Users of a linear slide set its switching points themselves, by moving small light barriers along it. This part carries one barrier on the slide's side.

- Side face: 26 mm high and flat, with a slot 5.2 mm wide whose centre lies 14.5 mm above the lower edge. M5 nuts run in the slot.
- Light barrier: two M3 screws, 7 mm apart across the slot; it should fit at either end of the part, so that it can point either way.
- The barrier must sit flat on the part, with nothing in its way.
- A moving flag passes 12.5 mm from the side face.
- The part must not reach beyond the side face, above or below.
- Load: the barrier's own weight and a tug on its cable.
- Dry indoor air.
- 800 a year; position set with one hand tool.

With almost no load, the screw threads and the flat face decide. A plate of 5 mm 6061-T6 gives an M3 thread ten turns. Its outline, 30 × 15 mm with rounded corners, is laser cut; the holes are then tapped, the centre is countersunk, and the plate is tumbled and anodised.

Centred on the slot, the plate covers 7 to 22 mm of the 26 mm side face. It leaves 7.5 mm between its front and the passing flag.

One M5 countersunk screw in the middle clamps it to a slot nut, so one key frees it and it slides to its new place. The countersink is 11.2 mm wide and takes the whole head, which keeps the front flat for the barrier. Four M3 holes, 21 mm apart along the slot and 7 mm across it, give each end a pair.

CAD program (FreeCAD, mm):

```python
"""Sensor mount."""

import FreeCAD as App
import Part
from FreeCAD import Vector

CLEAR = {3: 3.4, 4: 4.5, 5: 5.5}
SINK = {5: 11.2}  # heads of ISO 10642
SENSOR_L, SENSOR_W, SENSOR_T, SENSOR_R, SENSOR_HOLES = 30, 15, 5, 1.5, (21, 7)  # each end takes a fork sensor EE-SX674: two M3, 7 apart

part = Part.makeBox(SENSOR_L, SENSOR_W, SENSOR_T, Vector(-SENSOR_L / 2, -SENSOR_W / 2, 0))
corners = [e for e in part.Edges if e.BoundBox.ZLength > SENSOR_T / 2]
part = part.makeFillet(SENSOR_R, corners)

for x in (-SENSOR_HOLES[0] / 2, SENSOR_HOLES[0] / 2):
    for y in (-SENSOR_HOLES[1] / 2, SENSOR_HOLES[1] / 2):
        part = part.cut(Part.makeCylinder(3 / 2, SENSOR_T + 2, Vector(x, y, -1)))

# 90 degree countersink: the cone is as deep as its radius
part = part.cut(Part.makeCylinder(CLEAR[5] / 2, SENSOR_T + 2, Vector(0, 0, -1)))
part = part.cut(Part.makeCone(SINK[5] / 2, 0, SINK[5] / 2, Vector(0, 0, SENSOR_T), Vector(0, 0, -1)))

result = part
Part.show(result)
```
